The battery bay of a firefighting robot opens upward under a flat aluminium lid, and hose water lands on it. Design the seal.

- Opening in the steel top plate: 444 mm wide for 304 mm of its length, then 340 mm wide for another 178 mm.
- The lid overlaps the opening by 22 mm all round.
- Twelve M5 studs stand 12 mm outside the opening's edge. On each long side they are 32, 162, 292 and 420 mm from the opening's wide end, the last beside the narrow part; at each end two stand 100 mm either side of the centre line. Each has a weld flange 13 mm across and 1 mm high.
- Hard stops on the studs hold the lid 2 mm above the plate. The lid is thin, 4.76 mm, and the studs are up to about 200 mm apart, so the seal must not push hard.
- −10 to 60 °C; opened a few times a year.
- 30 a year.

A soft seal is needed because the lid would bow between widely spaced studs over solid rubber. Closed-cell foam, 3 mm thick, is squeezed to the 2 mm that the stops allow. That is a third of its thickness: enough to follow a welded plate, and the stops keep anyone from crushing it.

It is one laser-cut ring without joints, since a joint is where such seals leak. The band uses the full 22 mm under the lid.

The stud holes are 13.4 mm, so the foam lies flat round the weld flanges instead of riding up on them. They leave 5.3 mm of unbroken foam on the bay side and 3.3 mm outside. Water that creeps down a stud still has the wider strip to cross.

The model, in FreeCAD:

```python
"""Bay gasket."""

import math
import FreeCAD as App
import Part
from FreeCAD import Vector

STUD_D = 13
SIDES = (-1, 1)  # right, left


def both(*points):
    """The points and their twins across x = 0; the right side comes first."""
    return [(s * p[0], *p[1:]) for s in SIDES for p in points]


BAY_HALF, BAY_Y, LID_MARGIN = 222, (-72, 410), 22  # battery bay
BAY_NECK, BAY_SHOULDER = 170, 232  # behind the battery its opening narrows, so that the sockets stand on the hull and no lead ties the lid
LID_GASKET = 3
LID_STUDS = both(*[(BAY_HALF + 12, y) for y in (-40, 90, 220)], (BAY_NECK + 12, 348), (100, BAY_Y[0] - 12), (100, BAY_Y[1] + 12))


def outline(points):
    """A face through corners (x, y, r); the third number rounds the corner."""
    corners = []
    for a, p, b in zip(points[-1:] + points[:-1], points, points[1:] + points[:1]):
        here, size = Vector(p[0], p[1], 0), p[2]
        u = (Vector(a[0], a[1], 0) - here).normalize()
        v = (Vector(b[0], b[1], 0) - here).normalize()
        half = u.getAngle(v) / 2
        back = size / math.tan(half)
        crest = here + (u + v).normalize() * (size * (1 / math.sin(half) - 1))
        corners.append((here + u * back, crest, here + v * back))
    edges = []
    for (start, crest, end), following in zip(corners, corners[1:] + corners[:1]):
        edges.append(Part.Arc(start, crest, end).toShape())
        edges.append(Part.LineSegment(end, following[0]).toShape())
    return Part.Face(Part.Wire(edges))


def symmetric(half):
    """A whole outline from its half at x > 0."""
    return half + [(-p[0], *p[1:]) for p in half[::-1]]


def plate(points, t):
    """A flat blank that stands on the XY plane."""
    return outline(points).extrude(Vector(0, 0, t))


def bay_outline(grow=0):
    """The opening of the battery bay, or with a margin its lid."""
    wide, neck, shoulder, r = BAY_HALF + grow, BAY_NECK + grow, BAY_SHOULDER + grow, 20 if grow else 12
    return symmetric([(wide, BAY_Y[0] - grow, r), (wide, shoulder, r), (neck, shoulder, 8), (neck, BAY_Y[1] + grow, r)])


part = plate(bay_outline(LID_MARGIN), LID_GASKET)
part = part.cut(plate(bay_outline(), LID_GASKET))
part = part.cut([Part.makeCylinder((STUD_D + 0.4) / 2, LID_GASKET, Vector(x, y, 0)) for x, y in LID_STUDS])

result = part
Part.show(result)
```
